This shaft carries a driven wheel of an outdoor robot and turns it through a toothed-belt pulley. Positions run outboard from the inboard face of the outer bearing, in mm.

- Inner bearing, 17 bore: -44 to -34. Pulley, 17 bore: -34 to -2. Outer bearing, 17 bore: 0 to 10.
- A sleeve of 22 outside diameter, on which a seal runs: 10 to 26.
- Wheel hub, 17 bore: 26 to 52, held by an M8 screw and a washer against the hub's outer face.
- Pulley and hub have keyways for 5 × 5 keys.
- Wheel load: 660 N at 40, with shocks, and 154 N sideways at the tread, 120 from the axis. Torque: 24 N m peak, for which the belt pulls 890 N at -17.
- The outer end stands in water and road salt.
- Two per robot, 400 a year.

Everything on this shaft has a 17 mm bore, so it is one diameter with a single collar, 22 mm across and 2 mm wide, between pulley and outer bearing. The M8 screw then clamps hub, sleeve and bearing ring against that collar. The shaft ends at 51 mm, 1 mm inside the hub, so the washer presses on the hub and not on the shaft.

I turn it from 303 stainless bar, because the outer end is wet and 303 cuts well, though road salt may pit it in time. Two key seats 20 mm long and 3 mm deep are milled, centred at -18 and 39.

The wheel bends the shaft at the outer bearing with 660 × 35 + 154 × 120 = 42 N m, or 86 MPa. The inner key seat is weaker: wheel and belt together give about 35 N m on 396 mm³, 89 MPa, with 27 MPa of shear at peak torque. Yield is about 205 MPa. At peak the key presses the seat with 24,000 / 8.5 / (15 × 3) = 63 MPa.

The shaft turns under these loads, so its bending reverses at every turn, and fatigue counts before yield. Turned 303 of this size bears about 170 MPa, and a key seat about doubles the stress. The 89 MPa become 178, so the seat would not last if every turn brought a shock. In steady running it does: the robot weighs about 35 kg, so a wheel carries at most 172 N. With the full side load and belt pull, the inner seat then takes (172 × 35 + 154 × 120) × 31 / 44 + 445 × 13 = 23,000 N mm, or 58 MPa, doubled 116.

Both corners at the foot of the collar have a radius of 0.25 mm, because the shaft bends almost hardest there: 81 MPa at the outer bearing and 79 MPa at the pulley. In steady running the corner at the bearing takes (172 × 35 + 154 × 120) × 39 / 44 + 445 × 5 = 24,000 N mm on 482 mm³, or 50 MPa, and the other hardly less. A sharp corner would raise that fourfold or more, to at least 200 MPa, past the 170 that the steel bears; the radius holds it to about threefold, 150 MPa. Like the key seat, the corners would not last if every turn brought a shock. The radius may come out between 0.2 and 0.3 mm, and the bearing's own corner still clears it. The pulley's designer is asked for a 0.5 mm chamfer on the bore at that end.

CAD program (CadQuery, mm):

```python
"""Axle."""

import cadquery as cq

POCKET_H = 34
AXLE_D = 17
AXLE_BEARING_W = 10
AXLE_COLLAR = 22
COLLAR_W = 2
COLLAR_FOOT_R = 0.25  # 0.2 to 0.3, to clear the bearing's corner; the pulley's bore needs a 0.5 chamfer here
AXLE_END = 51
AXLE_THREAD = 20
KEY_W = 5
KEY_DEPTH = 3
AXLE_KEY_L, AXLE_KEYS = 20, (-18, 39)
PITCH = {3: 0.5, 4: 0.7, 5: 0.8, 6: 1, 8: 1.25}
LEAD_IN = 0.5


def tap(work, d, depth):
    """A blind thread and the run-out of its core drill."""
    return work.cboreHole(d - PITCH[d], d, depth, depth + 2 * PITCH[d])


def key_seat(d, z, length):
    """The pocket of a parallel key in a shaft, toward +x."""
    return (
        cq.Workplane("YZ", origin=(d / 2 - KEY_DEPTH, 0, z))
        .slot2D(length, KEY_W, 90)
        .extrude(KEY_DEPTH + 1)
    )


r, c, inner = AXLE_D / 2, AXLE_COLLAR / 2, -POCKET_H - AXLE_BEARING_W
collar = cq.Workplane("XY").circle(c).extrude(-COLLAR_W)
collar_feet = cq.selectors.BoxSelector(
    (-r - 1, -r - 1, -COLLAR_W - 1), (r + 1, r + 1, 1), boundingbox=True
)
axle = (
    cq.Workplane("XY", origin=(0, 0, inner))
    .circle(r)
    .extrude(AXLE_END - inner)
    .faces("<Z or >Z")
    .chamfer(LEAD_IN)
    .union(collar)
    .edges(collar_feet)
    .fillet(COLLAR_FOOT_R)
)
axle = tap(axle.faces(">Z").workplane(), 8, AXLE_THREAD)
for z in AXLE_KEYS:
    axle = axle.cut(key_seat(AXLE_D, z, AXLE_KEY_L))

result = axle
```
